In an arm joint of a humanoid robot, this shaft carries the motor's magnets and drives the reducer. A cable tube runs through it at another speed. Distances count from the front face of the reducer's input.

- Reducer input, 0 to 5 mm: 11.97 mm bore with two flats 11.02 mm apart, pressed on.
- Two ball bearings, 12 × 21 × 5 mm, at 6.5 to 11.5 mm and 24 to 29 mm. Their inner rings sit tight and need shoulders on the sides that face each other.
- Magnet ring, 33 mm bore, 13.5 to 24.5 mm, bonded and located endwise at its front.
- Encoder carrier, 12.06 mm bore, from 29 mm, bonded.
- Cable tube, 7.9 mm outside, must never touch.
- 0.5 N m at up to 4,000 rpm, indoors.
- 400 a year.

Everything here must run true to two bearings, so the shaft is one piece turned from both ends, with the flats milled afterwards. 7075 keeps the rotor light and is strong enough for the thin journals.

A 9 mm bore leaves 0.55 mm round the cable tube. The journals are 12.01 mm, a light press in the bearings and 0.04 mm over the reducer input's bore, with 1.5 mm of wall. The flats, 11.01 mm across, leave 1 mm; 0.5 N m there makes only about 3 MPa of shear.

Between the bearings the shaft swells to a 32.94 mm drum, which leaves a glue line of 0.03 mm a side in the magnet ring. A rim 0.9 mm thick and 1 mm proud stops the ring at 13.5 mm. Low 14.5 mm shoulders beside the drum touch only the bearings' inner rings. The rear journal runs on to 31.5 mm and takes the encoder carrier.

The part in build123d (millimetres):

```python
"""Rotor shaft 74. The front face of the reducer's input lies at z = -19.5, and the brief's distances run from there toward -z."""

import math
from dataclasses import dataclass
from build123d import *

BEARINGS = {"6801": (12, 21, 5), "6803": (17, 26, 5), "6804": (20, 32, 7), "6808": (40, 52, 7)}
SLIP = 0.04
BOND = 0.06
LEAD = 0.4
SNUG = 0.01
CLAMP_GAP = 0.2


@dataclass(frozen=True)
class Module:
    """A joint module along z. Its housing seats on the link at z = 0, the hub faces +z."""
    d: int
    screw: int
    bolts: int
    pcd: float
    plate: int  # the link's wall under the mounting screws
    spigot: int
    hub: int
    hub_pcd: int
    pilot: int
    carrier_screw: float
    carrier_pcd: float
    roller: tuple  # crossed roller bearing: bore, outside, width
    gear: tuple  # the reducer's room: the bore in which its output turns, length
    motor: tuple  # outside, stack, length over windings, air gap diameter, rotor bore
    bearing: str
    tube: tuple  # outside, wall
    web: float
    room: float  # over the board
    board: int
    board_screw: float
    tie_screw: int
    ties: int
    drive_pin: int  # on the reducer's output
    lead_hole: float  # in the end shield
    rows: int = 1  # roller bearings side by side
    longer: int = 0  # the reducer, against the plain module's
    flange: int = 0  # on a fixed ring that is clamped between the two housings

    size = property(lambda m: f"{m.d} long" if m.stretch else str(m.d))
    stretch = property(lambda m: (m.rows - 1) * m.roller[2] + m.longer)
    clamp_gap = property(lambda m: m.rows * CLAMP_GAP)
    spacer_lip = property(lambda m: SPACER_LIP * (m.gear[0] > m.roller[1]))  # reaches in to a bearing that is smaller than the output ring
    tube_d = property(lambda m: m.tube[0] - TUBE_GROUND)
    slip = property(lambda m: SLIP * (2 if m.d > 90 else 1))  # off what sits in the gear housing
    out = property(lambda m: m.plate + 1)
    z_roller = property(lambda m: -LIP - m.rows * m.roller[2])
    z_tube = property(lambda m: m.z_roller + TUBE_SEAT)
    z_gear = property(lambda m: m.z_roller - m.gear[1])
    z_step = property(lambda m: (m.z_roller - OUTPUT_WEB + m.z_gear) / 2)  # between the planets' two steps
    z_sun = property(lambda m: m.z_roller - OUTPUT_WEB - 0.5 - m.longer)
    z_web = property(lambda m: m.z_gear - m.web)
    z_stack = property(lambda m: m.z_web - 1 - (m.motor[2] - m.motor[1]) / 2)
    z_shield = property(lambda m: m.z_web - m.motor[2] - 2)
    z_board = property(lambda m: m.z_shield - m.web - ENCODER_ROOM)
    z_end = property(lambda m: m.z_board - BOARD_T - m.room - CAP_T)
    z_tie = property(lambda m: m.z_end + m.tie_screw)
    mounts = property(lambda m: circle(m.pcd, m.bolts))
    outputs = property(lambda m: circle(m.hub_pcd, m.bolts) if m.bolts > 6 else circle(m.hub_pcd, 6, 0))
    clock = property(lambda m: [(0, -m.hub_pcd / 2)])  # the dowel that gives the joint its zero
    carriers = property(lambda m: circle(m.carrier_pcd, m.ties, 90))
    drive_pins = property(lambda m: circle(m.carrier_pcd, m.ties, 90 + 180 / m.ties))
    tie_points = property(lambda m: circle(m.pcd, m.ties, 45 if m.ties == 4 else 90))
    ring_pins = property(lambda m: circle((m.gear[0] + m.motor[0]) / 2 - 1, 6, 0))
    dowels = property(lambda m: circle(m.pcd, 28, 45)[3::14] if m.ties == 4 else circle(m.pcd, 2, 0))
    lightening = property(lambda m: [p for k, p in enumerate(circle(m.pcd, 28, 45)) if k % 7 and p not in m.dowels])
    dowel_half = property(lambda m: m.tie_screw + 2)
    z_dowel = property(lambda m: m.z_gear - SPIGOT_H + m.flange + m.dowel_half)
    lead = property(lambda m: 5 if m.board > 60 else 2.4)  # the stator's three wires in a sleeve
    lead_ys = property(lambda m: (-m.motor[3] / 2 - 2, (PHASE_INSET if m.board > 60 else 5) - m.board / 2))  # on the winding, on the board
    board_points = property(lambda m: circle(m.board - 7, 2, 0))
    plug_y = property(lambda m: m.board / 2 - 4 if m.d == 120 else 12)
    z_lying = property(lambda m: m.z_board - BOARD_T - PLUG_T / 2)


LIP = 2
SPIGOT_H = 2
ENCODER_ROOM = 4
BOARD_T = 1.6
CAP_T = 1.5
PLUG_T = 7
OUTPUT_WEB = 7
SPACER_LIP = 2.5
TUBE_SEAT = 12
TUBE_GROUND = 0.1
FLAT = 0.5
PHASE_INSET = 9.6
M74 = Module(74, 3, 6, 67, 6, 57, 50, 42, 30, 4, 20, (30, 55, 10), (45, 13), (60, 10, 19, 43, 33), "6801", (8, 0.5), 2.5, 4.4, 49, 2, 3, 3, 4, 6.5)
CUT = Mode.SUBTRACT
PLANES = {"x": Plane.YZ, "y": Plane.XZ, "z": Plane.XY}


def spot(axis, point, along):
    """A point of the sketch across that axis, in space."""
    u, v = point
    return Vector({"x": (along, u, v), "y": (u, along, v), "z": (u, v, along)}[axis])


def polar(radius, angle, about=(0, 0)):
    return about[0] + radius * math.cos(math.radians(angle)), about[1] + radius * math.sin(math.radians(angle))


def circle(pcd, count, start=None, about=(0, 0)):
    return [polar(pcd / 2, (180 / count if start is None else start) + k * 360 / count, about) for k in range(count)]


def outline(corners, radius=0):
    """A sketch through corners (u, v) or (u, v, corner radius)."""
    if sum(a[0] * b[1] - a[1] * b[0] for a, b in zip(corners, corners[1:] + corners[:1])) < 0:
        corners = corners[::-1]
    points, ends, edges = [Vector(c[:2]) for c in corners], [], []
    for k, (here, (_, _, *own)) in enumerate(zip(points, corners)):
        r, back, on = own[0] if own else radius, (points[k - 1] - here).normalized(), (points[(k + 1) % len(points)] - here).normalized()
        tangent = r / math.tan(math.radians(back.get_angle(on)) / 2)
        ends.append((here + back * tangent, here + on * tangent))
        if r:
            edges.append(Edge.make_tangent_arc(ends[-1][0], -back, ends[-1][1]))
    with BuildSketch(mode=Mode.PRIVATE) as sketch:
        make_face(edges + [Edge.make_line(ends[k - 1][1], ends[k][0]) for k in range(len(ends))])
    return sketch.sketch


def panel(u0, u1, v0, v1, radius=0):
    return outline([(u0, v0), (u1, v0), (u1, v1), (u0, v1)], radius)


def disc(d, at=(0, 0)):
    with BuildSketch(mode=Mode.PRIVATE) as sketch:
        with Locations(at):
            Circle(d / 2)
    return sketch.sketch


def prism(axis, sketch, a, b, mode=Mode.ADD):
    """Extrudes a sketch, or several, from a to b along the axis."""
    place = Location(spot(axis, (0, 0), min(a, b))) * PLANES[axis].location
    faces = [f.moved(place) for s in (sketch if isinstance(sketch, list) else [sketch]) for f in s.faces()]
    return extrude(faces, abs(b - a), dir=spot(axis, (0, 0), 1), mode=mode)


def holes(axis, points, d, a, b):
    prism(axis, [disc(d, p) for p in points], a, b, CUT)


def turned(profile, mode=Mode.ADD, at=Location()):
    """Revolves corners (diameter, z) or (diameter, z, chamfer) about z."""
    corners = []
    for before, (d, z, *edge), after in zip(profile[-1:] + profile[:-1], profile, profile[1:] + profile[:1]):
        here = Vector(d / 2, 0, z)
        corners += [here + (Vector(p[0] / 2, 0, p[1]) - here).normalized() * edge[0] for p in (before, after)] if edge else [here]
    revolve(Face(Wire.make_polygon(corners)).moved(at), Axis.Z.located(at), mode=mode)


m = M74

journal, width = BEARINGS[m.bearing][0] + SNUG, BEARINGS[m.bearing][2]
bore, drum, front, rear = m.tube[0] + 1, m.motor[4] - BOND, m.z_sun, m.z_shield - m.web
shoulder, drum_end = m.z_gear - 1 - width, m.z_shield + width + 0.6
with BuildPart() as shaft:
    turned([(bore, front), (journal, front, LEAD), (journal, shoulder), (journal + 2.5, shoulder), (journal + 2.5, m.z_stack + 0.9), (drum + 2, m.z_stack + 0.9),
            (drum + 2, m.z_stack), (drum, m.z_stack), (drum, drum_end, LEAD), (journal + 2.5, drum_end), (journal + 2.5, m.z_shield + width),
            (journal, m.z_shield + width), (journal, rear, LEAD), (bore, rear)])
    prism("z", [panel(s * (journal / 2 - FLAT), s * journal, -journal, journal) for s in (1, -1)], m.z_gear + 0.5, front, CUT)  # the flats drive the reducer's input
    if drum > 40:
        holes("z", circle((drum + journal) / 2 + 1, 8 if drum > 60 else 6), min(round(drum / 4), 13), rear, front)

result = shaft.part
```
